- Carries two gear rings and a cross shaft on a steering turntable.
- Datum: steering axis; turntable top z = 0; mm.
- Ring bearings, 100 bore: z 0 to 8 and 38 to 46. A clamp ring presses on the upper one; M4 screws at (±20, 41), (±45.5, 0), (±27, −37).
- Shaft along y at z 23: bearings 28 x 8 from y −52.5 and 32 x 10 from y −27.5, the latter locating. Its gear, 26.1 across and 13 wide, sits at y −36.5 and meshes with an idler 41.4 across, centred at z −7.75.
- Turntable: M6 threads (±27, 32.5), (±27, −28); 5 mm dowels (±41.5, 0), 12 proud.
- A fixed boss, 51 across, reaches down to z 41.5; a magnet holder, 5 tall on a 6 mm spigot, stands in its hollow, top at z 46.
- Gear load in a stop: 1.9 kN.
- Underside faces the wheel's wet slot. 400 a year.

Two ring bearings and a shaft between them have to stay true to each other, so one solid piece of C45 holds all three. It is turned with ground 100.01 journals at both ends and a 107 collar between them, which touches the inner rings only. The top stops at z 45.7, so the clamp ring loads the bearing.

Both shaft seats are bored from the rear in one line: 32, then 28.5, then 28. The 28.5 passage lets the shaft's gear through and leaves a shoulder for the locating bearing; a circlip groove holds its other side. A flat at y −51.5 gives the front bore a square mouth.

The gear slot, 45 x 15.2, runs right through, so it can be milled from both faces at half depth. A 53 recess clears the fixed boss by 0.5 mm below. One dowel hole is a slot, so the dowels' spacing may vary. Zinc plating guards the underside.

The part in build123d (millimetres):

```python
"""Gear core. z = 0 lies 20.5 above the turntable's top: add 20.5 to a height here to get the brief's z."""

import math
from typing import NamedTuple
from build123d import *

class Gear(NamedTuple):
    """Involute spur teeth, pressure angle 20 degrees; a tooth points along +X."""
    module: float
    teeth: int
    shift: float = 0.0
    backlash: float = 0.06

    @property
    def pitch_d(self):
        return self.module * self.teeth

    @property
    def tip_d(self):
        return self.module * (self.teeth + 2 + 2 * self.shift)

    @property
    def root_d(self):
        return self.tip_d - 4.5 * self.module

    @property
    def base_r(self):
        return self.pitch_d / 2 * math.cos(PRESSURE)

    def half_tooth(self, r):
        """Half the angle that a tooth takes at radius r."""
        involute = lambda a: math.tan(a) - a
        thickness = self.module * (math.pi / 2 + 2 * self.shift * math.tan(PRESSURE)) - self.backlash
        return thickness / self.pitch_d + involute(PRESSURE) - involute(math.acos(min(1, self.base_r / r)))


class Turned(NamedTuple):
    """A piece that is round about Z: from start upward, steps of (diameter, end) outside and inside. Outer corners are chamfered, but for the diameters in sharp."""
    start: float
    outside: list
    inside: list = []
    chamfer: float = 0.3
    sharp: tuple = ()


class Holes(NamedTuple):
    """Holes of one size that start at the points and run along way. kind: drilled, tapped, reamed, bored or flat; sink: a 90 degree countersink; counter: (diameter, depth)."""
    at: list
    way: tuple
    d: float
    depth: float
    kind: str = "drilled"
    through: bool = False
    sink: float = 0
    counter: tuple = ()
    fine: float = 0

    @property
    def pitch(self):
        return self.fine or COARSE[self.d]

    @property
    def drill_d(self):
        return {"tapped": lambda: round(self.d - self.pitch, 2), "reamed": lambda: round(self.d - 0.2, 1)}.get(self.kind, lambda: self.d)()

    @property
    def drill_depth(self):
        return self.depth + (0 if self.through else {"tapped": lambda: 2 * self.pitch, "reamed": lambda: 0.8}.get(self.kind, lambda: 0)())


def bearing_to(a, b):
    return math.degrees(math.atan2(b[1] - a[1], b[0] - a[0]))


def both_sides(*points):
    return [(side * x, *rest) for x, *rest in points for side in (1, -1)]


def level(z, points):
    return [(x, y, z) for x, y in points]


def centre_distance(a, b):
    return (a.pitch_d + b.pitch_d) / 2


UP = (0, 0, 1)
DOWN = (0, 0, -1)
REARWARD = (0, 1, 0)
FORWARD = (0, -1, 0)
PRESSURE = math.radians(20)
DRILL_POINT = 140
COARSE = {2.5: 0.45, 3: 0.5, 4: 0.7, 5: 0.8, 6: 1.0, 8: 1.25}
LEAD_IN = 0.4
TIGHT = 0.01
GLUE_GAP = 0.05
WHEEL_D = 145
AXLE_Z = WHEEL_D / 2
SPLIT_Z = 167.5  # height of this program's z = 0 above the floor
SHAFT_GEAR, IDLER_GEAR, WHEEL_GEAR = Gear(1.5, 15, 0.2, 0.08), Gear(1.5, 26, -0.2, 0.08), Gear(1.5, 63, 0.2, 0.08)
IDLER_H = AXLE_Z + centre_distance(WHEEL_GEAR, IDLER_GEAR) - SPLIT_Z
PINION_H = IDLER_H + centre_distance(IDLER_GEAR, SHAFT_GEAR)
RING_BEARING = (100, 116, 8)
B6201 = (12, 32, 10)
B6001 = (12, 28, 8)
CLAMP_GAP = 0.3  # a bearing's clamp stands clear of what it is screwed to, so that the screws load the ring alone
LONG_DOWEL = (5, 20)
DOWEL_SLOT_L, DOWEL_SLOT_PLAY = 0.4, 0.02  # between the centres of a dowel's slot, and across it
MAGNET_D = 6
MAGNET_T = 2.5
HOLDER_L = 5
MAGNET_SEAT = Holes([(0, 0, HOLDER_L)], DOWN, MAGNET_D + GLUE_GAP, MAGNET_T, "flat")
TABLE_TOP = -20.5
RING_SEAT = -15
RING_BEARING_TOP = PINION_H - RING_SEAT + RING_BEARING[2]
CORE_TOP = RING_BEARING_TOP - CLAMP_GAP
ABUTMENT_D = 107
CORE = Turned(TABLE_TOP, [(RING_BEARING[0] + TIGHT, PINION_H + RING_SEAT), (ABUTMENT_D, PINION_H - RING_SEAT), (RING_BEARING[0] + TIGHT, CORE_TOP)])
SLOT_R = 4.5
GEAR_PLANE = -36.5
GEAR_SLOT_L, GEAR_SLOT_W, CORE_SLOT_W = 45, 15, 15.2
CORE_SCREWS, CORE_DOWELS = both_sides((27, 32.5), (27, -28)), both_sides((41.5, 0))
CORE_DOWEL_PROUD = 12  # the dowels guide the core before its teeth meet
CORE_SCREW_SEAT = 11.5
CLAMP_SCREWS = both_sides((20, 41), (45.5, 0), (27, -37))
CORE_RECESS_D, CORE_RECESS_FLOOR = 53, RING_BEARING_TOP - HOLDER_L
CORE_SCREW_HOLES = Holes(level(CORE_TOP, CORE_SCREWS), DOWN, 6.6, CORE_TOP - TABLE_TOP, through=True, counter=(10.5, CORE_TOP - CORE_SCREW_SEAT))
CORE_DOWEL_HOLES = Holes(level(TABLE_TOP, CORE_DOWELS), UP, LONG_DOWEL[0], CORE_DOWEL_PROUD + 0.5, "reamed", sink=5.6)
CORE_CLAMP_THREADS = Holes(level(CORE_TOP, CLAMP_SCREWS), DOWN, 4, 8.2, "tapped")
CORE_HOLDER_SEAT = MAGNET_SEAT._replace(at=[(0, 0, CORE_RECESS_FLOOR)])
CORE_FLAT, CORE_REAR = -51.5, 54
INNER_SEAT = GEAR_PLANE + 9
CORE_INNER_BORE = Holes([(0, CORE_REAR, PINION_H)], FORWARD, B6201[1], CORE_REAR - INNER_SEAT, "bored")
CORE_PASSAGE = Holes([(0, INNER_SEAT, PINION_H)], FORWARD, 28.5, 3, "flat", True)
CORE_OUTER_BORE = Holes([(0, GEAR_PLANE - CORE_SLOT_W / 2, PINION_H)], FORWARD, B6001[1], 10, "bored", True)
CORE_MOUTH = Holes([(0, CORE_FLAT, PINION_H)], REARWARD, B6001[1], 1, "bored", True, B6001[1] + 2 * LEAD_IN)
SHAFT_CLIP_AT = INNER_SEAT + B6201[2]
CORE_CLIP_GROOVE = (33.7, SHAFT_CLIP_AT, SHAFT_CLIP_AT + 1.3)  # DIN 472 - 32


def corners(piece):
    """The half section of a turned piece as (radius, z, chamfer), counter-clockwise."""
    def steps(rows):
        starts = [piece.start, *(end for _, end in rows)]
        return [(d / 2, z) for (d, end), begin in zip(rows, starts) for z in (begin, end)]
    ring = steps(piece.outside) + steps(piece.inside or [(0, piece.outside[-1][1])])[::-1]
    out = []
    for a, b, c in zip(ring[-1:] + ring, ring, ring[1:] + ring[:1]):
        convex = (b[0] - a[0]) * (c[1] - b[1]) - (b[1] - a[1]) * (c[0] - b[0]) > 0
        room = min(math.dist(a, b), math.dist(b, c)) > 2.4 * piece.chamfer
        out.append((*b, piece.chamfer if convex and room and b[0] and 2 * b[0] not in piece.sharp else 0))
    return out


def chamfered(ring):
    """The points of an outline (x, y, chamfer) with its chamfers cut."""
    toward = lambda p, q: tuple(u + (v - u) * p[2] / math.dist(p[:2], q[:2]) for u, v in zip(p[:2], q[:2]))
    return [point for a, b, c in zip(ring[-1:] + ring, ring, ring[1:] + ring[:1]) for point in ((toward(b, a), toward(b, c)) if b[2] else (b[:2],))]


def half_section(points):
    with BuildSketch(Plane.XZ) as section:
        Polygon(*points, align=None)
    return section.sketch


def turn(piece, mode=Mode.ADD):
    revolve(half_section(chamfered(corners(piece))), Axis.Z, mode=mode)


def layer(outline, start, end, plane=Plane.XY, mode=Mode.ADD):
    extrude(plane.offset(start) * outline, end - start, plane.z_dir, mode=mode)


def pocket(outline, start, end, plane=Plane.XY):
    layer(outline, start, end, plane, Mode.SUBTRACT)


def drill(*sets):
    """Threads stand at their major diameter; a blind hole ends in the drill's point, but a bored or flat one ends flat."""
    for holes in sets:
        r, core = holes.d / 2, holes.drill_d / 2
        mouth = [(holes.counter[0] / 2, 0), (holes.counter[0] / 2, holes.counter[1]), (r, holes.counter[1])] if holes.counter else [(holes.sink / 2, 0), (r, holes.sink / 2 - r)] if holes.sink else [(r, 0)]
        end = [(0, holes.depth)]
        if holes.kind in ("drilled", "tapped", "reamed") and not holes.through:
            end = [(core, holes.depth), (core, holes.drill_depth)] * (core < r) + [(0, holes.drill_depth + core / math.tan(math.radians(DRILL_POINT / 2)))]
        tool = Solid.revolve(half_section([(0, 0), *mouth, (r, holes.depth), *end]).face(), 360, Axis.Z)
        add([Plane(spot, z_dir=holes.way) * tool for spot in holes.at], mode=Mode.SUBTRACT)


def discs(d, spots=((0, 0),)):
    with BuildSketch() as outline:
        with Locations(*spots):
            Circle(d / 2)
    return outline.sketch


def oblong(length, width, r=0.0, spots=((0, 0),)):
    with BuildSketch() as outline:
        with Locations(*spots):
            RectangleRounded(length, width, r) if r else Rectangle(length, width)
    return outline.sketch


def dowel_slot(holes):
    """Draws the first of two dowel holes out along their line, so that their distance may scatter"""
    with BuildSketch() as outline:
        with Locations(holes.at[0][:2]):
            SlotCenterToCenter(DOWEL_SLOT_L, holes.d + DOWEL_SLOT_PLAY, rotation=bearing_to(*holes.at))
    return outline.sketch


FACING = Plane(origin=(0, 0, 0), x_dir=(1, 0, 0), z_dir=(0, -1, 0))  # x and height as seen from the front; its offset is -y


def gear_slot(width=GEAR_SLOT_W):
    return oblong(GEAR_SLOT_L, width, SLOT_R, [(0, GEAR_PLANE)])


def core_flat():
    return oblong(50, 34, spots=[(0, PINION_H)])


with BuildPart() as core:
    turn(CORE)
    pocket(gear_slot(CORE_SLOT_W), TABLE_TOP, CORE_TOP)
    pocket(discs(CORE_RECESS_D), CORE_TOP, CORE_RECESS_FLOOR)
    pocket(core_flat(), -CORE_FLAT, CORE_REAR, FACING)
    drill(CORE_SCREW_HOLES, CORE_DOWEL_HOLES, CORE_CLAMP_THREADS, CORE_HOLDER_SEAT, CORE_INNER_BORE, CORE_PASSAGE, CORE_OUTER_BORE, CORE_MOUTH)
    pocket(dowel_slot(CORE_DOWEL_HOLES), TABLE_TOP, TABLE_TOP + CORE_DOWEL_HOLES.depth)
    pocket(discs(CORE_CLIP_GROOVE[0], [(0, PINION_H)]), -CORE_CLIP_GROOVE[1], -CORE_CLIP_GROOVE[2], FACING)

result = core.part
```
